- Takes the torque of a robot's forearm-roll motor to a toothed belt.
- Datum: the motor's flange face, z outward.
- Motor shaft: hollow, 32 mm outside, mouth at z = 20. Inside are a 24 mm seat 31 mm deep, then a spline DIN 5480 16 × 1 with 14 teeth, then an M6 thread from z = −38 inward.
- Belt: profile 8M, 12 mm wide, running between z = 63 and 77 to an equal pulley of 24 teeth.
- At assembly the belt already hangs on the other pulley, and this one enters it from the motor's side.
- It goes in with the motor, through a 124 mm hole.
- Centre screw: M6 × 80.
- Peak torque 27.5 N m, up to 3,000 rpm, dry.
- Yearly need: 1,500.

The belt runs 50 mm beyond the shaft's mouth, so what matters is how the pulley is held. I make pulley and shank in one piece of C45: turned, spline hobbed, grooves milled, journal ground.

A 23.98 mm journal centres it in the motor's seat. The M6 screw draws its 32 mm shoulder against the shaft's end, so the spline behind carries only torque. The belt pulls with 27.5 / 0.0306 = 900 N at peak. Over 50 mm that bends the journal with 45,000 / 1,357 = 33 MPa.

The screw's head sits in an 11 mm bore, 49 mm down, where an 80 mm screw reaches its thread. Only the motor side has a rim, 66 mm across and 2 mm thick. The other side is open and slips into the hanging belt. An 11 mm relief behind the spline lets a hob of up to 32 mm run out; a common one of 50 mm would cut into the journal.

CAD program (build123d, mm):

```python
"""Motor pulley 4."""

from collections import namedtuple
from math import acos, asin, cos, degrees, hypot, pi, radians, sin, tan
from build123d import *

PLAY, PRESS = 0.04, 0.02  # on the diameter, taken off or added to the shaft
PITCH = {3: 0.5, 4: 0.7, 5: 0.8, 6: 1, 8: 1.25, 10: 1.5, 12: 1.75, 14: 1.5, 16: 2, 18: 1.5, 20: 2.5, 24: 2}  # M14, M18 and M24 are fine threads
CLEARANCE = {3: 3.4, 4: 4.5, 5: 5.5, 6: 6.6, 8: 9, 10: 11, 12: 13.5, 16: 17.5, 24: 26}
SUNK_HEAD = {6: 13.44, 16: 33.6}  # ISO 10642
BORE_CLIP, CLIP_GROOVE, CLIP_DEPTH = 2.5, 2.65, 1.5  # DIN 472, for bores of 68 to 75
Bolts = namedtuple("Bolts", "size count circle unused", defaults=((),))
Spline = namedtuple("Spline", "d teeth")  # DIN 5480, module 1
SPLINE_INNER = Spline(16, 14)
SPLINE_MIDDLE = Spline(30, 28)
SPLINE_OUTER = Spline(45, 44)
Motor = namedtuple("Motor", "flange thick body corner length cap spigot bolts shaft nose spline socket")
WRIST_MOTOR = Motor(142, 12, 132, 73, 210, 8, 130, Bolts(10, 4, 165), 32, 20, SPLINE_INNER, 38)  # IEC 60072 flange FF165
JOURNAL_D, JOURNAL_LENGTH, DRAW_SCREW_AT = 24, 30, 28  # seat of a pulley in a wrist motor's hollow shaft, and head of its centre screw
RELIEF = 11  # room for the hob behind a spline
PULLEY_TEETH = 24
PULLEY_D = 59.75
PULLEY_WIDTH = 14
PULLEY_RIM = 66
GROOVE_ROOT = 2.7
GROOVE_FLARE = 11
GROOVE_TIP = 0.9
GROOVE_DEPTH = 3.4
ARM_REAR = -160
BELT5_AT, BELT4_AT = -128, -97  # where the grooves of motor pulleys 5 and 4 begin; like ARM_REAR, the motors' flange face, measured from the robot's elbow
PULLEY_BEARING = (25, 47, 12)
INPUT_SEAL = (24, 40, 7)
SHAFT_SHOULDER = 118
BELT_AT = 131
PULLEY_BEARING_AT = 113
WAYS = {"+X": (1, 0, 0), "-X": (-1, 0, 0), "+Y": (0, 1, 0), "-Y": (0, -1, 0), "+Z": (0, 0, 1), "-Z": (0, 0, -1)}
HERE, FLIP = Location(), Rot(180, 0, 0)


def at(x, y, z, way="+Z"):
    """A place whose own z points that way. Its x is the frame's x, or y if it points along x."""
    return Plane((x, y, z), x_dir=(0, 1, 0) if "X" in way else (1, 0, 0), z_dir=WAYS[way]).location


def up(z):
    return Pos(0, 0, z)


def spin(angle):
    return Rot(0, 0, angle)


def polar(radius, angle):
    return radius * cos(radians(angle)), radius * sin(radians(angle))


def outline(points):
    """A polygon; a third number rounds that corner."""
    turn = sum(a[0] * b[1] - a[1] * b[0] for a, b in zip(points, [*points[1:], points[0]]))
    face = Face(Wire.make_polygon([p[:2] for p in (points if turn > 0 else points[::-1])]))
    for x, y, radius in (p for p in points if len(p) > 2):
        face = face.fillet_2d(radius, [face.vertices().sort_by_distance((x, y, 0))[0]])
    return face


def disc(d):
    return Face(Wire.make_circle(d / 2))


def hull(d0, d1, length):
    """Two circles and their tangents: d0 at the origin, d1 at x = -length."""
    lean = 90 + degrees(asin((d0 - d1) / 2 / length))
    (ax, ay), (bx, by) = polar(d0 / 2, lean), polar(d1 / 2, lean)
    bx -= length
    return Face(Wire([Edge.make_three_point_arc((ax, -ay), (d0 / 2, 0), (ax, ay)), Edge.make_line((ax, ay), (bx, by)),
                      Edge.make_three_point_arc((bx, by), (-length - d1 / 2, 0), (bx, -by)), Edge.make_line((bx, -by), (ax, -ay))]))


Gear = namedtuple("Gear", "module teeth shift backlash angle", defaults=(0, 0.15, 20))


def half_tooth(gear, r):
    """Half the angle that a tooth spans at this radius, in radians."""
    m, pressure, pitch = gear.module, radians(gear.angle), gear.module * gear.teeth / 2
    involute = lambda a: tan(a) - a
    return (pi * m / 2 + 2 * gear.shift * m * tan(pressure) - gear.backlash) / (2 * pitch) + involute(pressure) - involute(acos(min(pitch * cos(pressure) / r, 1)))


def tooth_points(gear, steps, radii=None):
    """The outline of involute teeth, the first on +x. A spline gives the radii of root and tip, and has a gap on +x."""
    m, pitch = gear.module, gear.module * gear.teeth / 2
    root, tip = radii or (pitch - m * (1.25 - gear.shift), pitch + m * (1 + gear.shift))
    low = root if radii else root + 0.3 * m
    flank = [(r := low + (tip - low) * k / steps, half_tooth(gear, r)) for k in range(steps + 1)]
    if not radii:
        flank.insert(0, (root, half_tooth(gear, low) + 0.22 * m / root))
    return [polar(r, degrees(pi * (2 * k + bool(radii)) / gear.teeth + side * a)) for k in range(gear.teeth) for side in (-1, 1) for r, a in flank[::-side]]


def spline_form(spline, backlash=0.1):
    return Gear(1, spline.teeth, (spline.d - spline.teeth - 1.1) / 2, backlash, 30)


def tip_d(spline):
    return spline.d - 0.2


def hub_bore(spline):
    return spline.d - 2


def root_d(spline):
    return spline.d - 2.3


def relief_d(spline):
    return spline.d - 2.6


def spline_shaft(spline):
    return tooth_points(spline_form(spline), 2, (root_d(spline) / 2, tip_d(spline) / 2))


def spline_hub(spline):
    """The broach's outline."""
    return tooth_points(spline_form(spline, 0), 2, (hub_bore(spline) / 2, spline.d / 2))


def pad(place, sketch, z0, z1, mode=Mode.ADD):
    """The sketch extruded from z0 to z1 of the place."""
    extrude(place * up(min(z0, z1)) * sketch, abs(z1 - z0), dir=Plane(place).z_dir, mode=mode)


def pocket(place, sketch, z0, z1):
    pad(place, sketch, z0, z1, Mode.SUBTRACT)


def turn(place, points, mode=Mode.ADD):
    """An outline of (radius, z) revolved about the place's z."""
    revolve(place * Rot(90, 0, 0) * outline(points), Axis(place), mode=mode)


Holes = namedtuple("Holes", "name places d depth kind sink", defaults=("drilled", 0))
Groove = namedtuple("Groove", "name place d")
Notch = namedtuple("Notch", "name place d length")
LEAD_IN = 0.8


def passing(name, places, size, depth, sunk=False):
    return Holes(name, places, CLEARANCE[size], depth, sink=SUNK_HEAD[size] if sunk else 0)


def drill_size(holes):
    """Diameter and depth of the drill that goes first."""
    if holes.kind == "tapped":
        return round(holes.d - PITCH[holes.d], 2), holes.depth + 3 * PITCH[holes.d]
    if holes.kind == "bored":
        return holes.d - 0.5, holes.depth
    return holes.d - (holes.kind == "reamed") * (0.15 if holes.d < 13 else 0.25), holes.depth


def cutters(feature):
    """The solids that a seat or a set of holes takes away."""
    spun = lambda points: Solid.revolve(Rot(90, 0, 0) * outline(points), 360, Axis.Z)
    r = feature.d / 2
    if isinstance(feature, Holes):
        drill, deep = drill_size(feature)
        mouth = [(feature.sink / 2, 0), (r, r - feature.sink / 2)] if feature.sink else [(r, 0)]
        floor = [(drill / 2, -feature.depth), (drill / 2, -deep)] if deep > feature.depth else []
        hole = spun([(0, 0), *mouth, (r, -feature.depth), *floor, (0, -deep)])
        return [place * hole for place in feature.places]
    if isinstance(feature, Groove):
        return [feature.place * up(BORE_CLIP - CLIP_GROOVE) * Solid.make_cylinder(r + CLIP_DEPTH, CLIP_GROOVE)]
    if isinstance(feature, Notch):
        end = Pos(feature.length / 2, 0) * Solid.revolve(spin(-90) * Rot(90, 0, 0) * outline([(0, -r), (r + 1, 1), (0, 1)]), 180, Axis.Z)
        vee = Solid.extrude(at(-feature.length / 2, 0, 0, "+X") * outline([(0, -r), (r + 1, 1), (-r - 1, 1)]), (feature.length, 0, 0))
        return [feature.place * (vee + end + spin(180) * end)]
    if feature.tail:
        return [feature.place * Solid.extrude(hull(feature.d, *feature.tail), (0, 0, feature.height))]
    wall = [(r, feature.mouth - LEAD_IN), (r + LEAD_IN, feature.mouth), (r + LEAD_IN, feature.height + 1)] if feature.mouth else [(r, feature.height)]
    return [feature.place * spun([(feature.island / 2, 0), (r, 0), *wall, (feature.island / 2, wall[-1][1])])]


def machine(features):
    add([solid for feature in features for solid in cutters(feature)], mode=Mode.SUBTRACT, clean=False)


Turning = namedtuple("Turning", "start outside inside chamfer threads cones mouths coves", defaults=((), 0.5, (), (), (), ()))
CONE_SLOPE = tan(radians(20))


def contour(turning, inside=False):
    """(radius, z) along the outside or the bore, with a lead-in at each end and shoulder. Grooves stay sharp."""
    steps, out = (turning.inside, -1) if inside else (turning.outside, 1)
    if not steps:
        return [(0, turning.start), (0, turning.outside[-1][1])]
    ends, radii, points = [turning.start, *(z for _, z in steps)], [-out * 1e6, *(d / 2 for d, _ in steps), -out * 1e6], []
    groove = lambda k: 0 < k <= len(steps) and out * radii[k] < min(out * radii[k - 1], out * radii[k + 1])
    for k, (r, z0, z1) in enumerate(zip(radii[1:], ends, ends[1:]), 1):
        c0, c1 = (min(turning.chamfer, (z1 - z0) / 3) if r and out * (r - radii[n]) > turning.chamfer and not groove(n) else 0 for n in (k - 1, k + 1))
        cone0, cone1 = (max(out * (r - dict(turning.mouths if inside else turning.cones).get(z, 2 * r) / 2), 0) for z in (z0, z1))
        points += [(r - out * cone0, z0), (r, z0 + cone0 / CONE_SLOPE)] if cone0 else [(r - out * c0, z0), (r, z0 + c0)] if c0 else [(r, z0)]
        points += [(r, z1 - cone1 / CONE_SLOPE), (r - out * cone1, z1)] if cone1 else [(r, z1 - c1), (r - out * c1, z1)] if c1 else [(r, z1)]
    return points


def lathe(turning):
    turn(HERE, contour(turning) + contour(turning, inside=True)[::-1])
    for z, d, radius in turning.coves:
        revolve(Rot(90, 0, 0) * Pos(d / 2 + 2 * radius, z - radius) * hull(2 * radius, 2 * radius, radius), Axis.Z, mode=Mode.SUBTRACT)


def hob(teeth, z0, z1):
    """A spline or a gear."""
    points = spline_shaft(teeth) if isinstance(teeth, Spline) else tooth_points(teeth, 4)
    pocket(HERE, disc(2 * max(hypot(*p) for p in points) + 1) - outline(points), z0, z1)


def broach(spline, z0, z1):
    pocket(HERE, outline(spline_hub(spline)), z0, z1)


PULLEY_LENGTH = 24  # of the two pulleys on the tubes, with their hubs
STUB = 16  # length of a stub's spline
STUB_FROM = WRIST_MOTOR.nose - JOURNAL_LENGTH - RELIEF - STUB  # in a wrist motor, from its flange


def stub(start):
    return [(tip_d(SPLINE_INNER), start + STUB), (relief_d(SPLINE_INNER), start + STUB + RELIEF)]


CLIP_AT = BELT_AT + PULLEY_WIDTH + 2
Pulley = namedtuple("Pulley", "turning rim open spline holes", defaults=((),))


def stub_pulley(start, necks, face, holes=()):
    cone = start + STUB + RELIEF, round(necks[0][0]) - 2
    return Pulley(Turning(start, [*stub(start), *necks, (PULLEY_RIM, face), (PULLEY_D, face + PULLEY_WIDTH)], cones=[cone]), face, face + PULLEY_WIDTH, SPLINE_INNER, holes)


def motor_pulley(belt_at):
    """Its journal slides into the motor's shaft, and a centre screw clamps its shoulder, so the spline takes only torque.
    The belt's 900 N at peak bend the journal with 33 MPa."""
    face = belt_at - ARM_REAR
    holes = [Holes("head of the centre screw", [up(face + PULLEY_WIDTH)], 11, face + PULLEY_WIDTH - DRAW_SCREW_AT, "flat"),
             passing("centre screw", [up(STUB_FROM) * FLIP], 6, DRAW_SCREW_AT - STUB_FROM + 4)]
    return stub_pulley(STUB_FROM, [(JOURNAL_D - PLAY / 2, WRIST_MOTOR.nose), (WRIST_MOTOR.shaft, face - 2)], face, holes)


def tube_pulley(spline):
    steps = [(PULLEY_D, PULLEY_WIDTH), (PULLEY_RIM, PULLEY_WIDTH + 2), (spline.d + 9, PULLEY_LENGTH)]
    return Pulley(Turning(0, steps, [(hub_bore(spline), PULLEY_LENGTH)]), PULLEY_WIDTH, 0, spline)


SMALL_HUB = [(hub_bore(SPLINE_INNER), CLIP_AT)]
PULLEYS = {
    "motor 4": motor_pulley(BELT4_AT), "motor 5": motor_pulley(BELT5_AT), "outer": tube_pulley(SPLINE_OUTER), "middle": tube_pulley(SPLINE_MIDDLE),
    "input": stub_pulley(64, [(INPUT_SEAL[0] + 1.5 * PRESS, PULLEY_BEARING_AT), (PULLEY_BEARING[0] + PRESS / 2, PULLEY_BEARING_AT + PULLEY_BEARING[2]), (30, BELT_AT - 2)], BELT_AT),
    "cross": Pulley(Turning(SHAFT_SHOULDER, [(24, BELT_AT), (PULLEY_D, CLIP_AT - 2), (PULLEY_RIM, CLIP_AT)], SMALL_HUB), CLIP_AT - 2, BELT_AT, SPLINE_INNER),
    "bend": Pulley(Turning(SHAFT_SHOULDER, [(24, BELT_AT - 2), (PULLEY_RIM, BELT_AT), (PULLEY_D, CLIP_AT)], SMALL_HUB), BELT_AT, CLIP_AT, SPLINE_INNER),
}


def groove_side(d):
    """One side of the groove that lies on +x: the centre of its root, both ends of its flank, and the centre and end of its rounded tip."""
    root, along, across = Vector(d / 2 - GROOVE_DEPTH + GROOVE_ROOT, 0), Vector(*polar(1, GROOVE_FLARE)), Vector(*polar(1, GROOVE_FLARE + 90))
    foot, beside = root + across * GROOVE_ROOT, root + across * (GROOVE_ROOT + GROOVE_TIP)
    flank = along * (((d / 2 - GROOVE_TIP) ** 2 - beside.dot(across) ** 2) ** 0.5 - beside.dot(along))
    return [(p.X, p.Y) for p in (root, foot, foot + flank, beside + flank, (beside + flank).normalized() * (d / 2))]


def belt_grooves(d, teeth):
    _, foot, top, _, crest = groove_side(d)
    with BuildSketch() as sketch:
        with BuildLine():
            RadiusArc((d / 2 - GROOVE_DEPTH, 0), foot, GROOVE_ROOT)
            Line(foot, top)
            RadiusArc(top, crest, -GROOVE_TIP)
            Polyline(crest, (d / 2 + 2, crest[1]), (d / 2 + 2, 0))
            mirror(about=Plane.XZ)
        groove = make_face(mode=Mode.PRIVATE)
        with PolarLocations(0, teeth):
            add(groove)
    return sketch.sketch


pulley = PULLEYS["motor 4"]

with BuildPart() as part:
    lathe(pulley.turning)
    pocket(HERE, belt_grooves(PULLEY_D, PULLEY_TEETH), pulley.rim, pulley.open)
    if pulley.turning.inside:
        broach(pulley.spline, pulley.turning.start, pulley.turning.outside[-1][1])
    else:
        hob(pulley.spline, pulley.turning.start, pulley.turning.start + STUB)
    if pulley.holes:
        machine(pulley.holes)

result = part.part
```
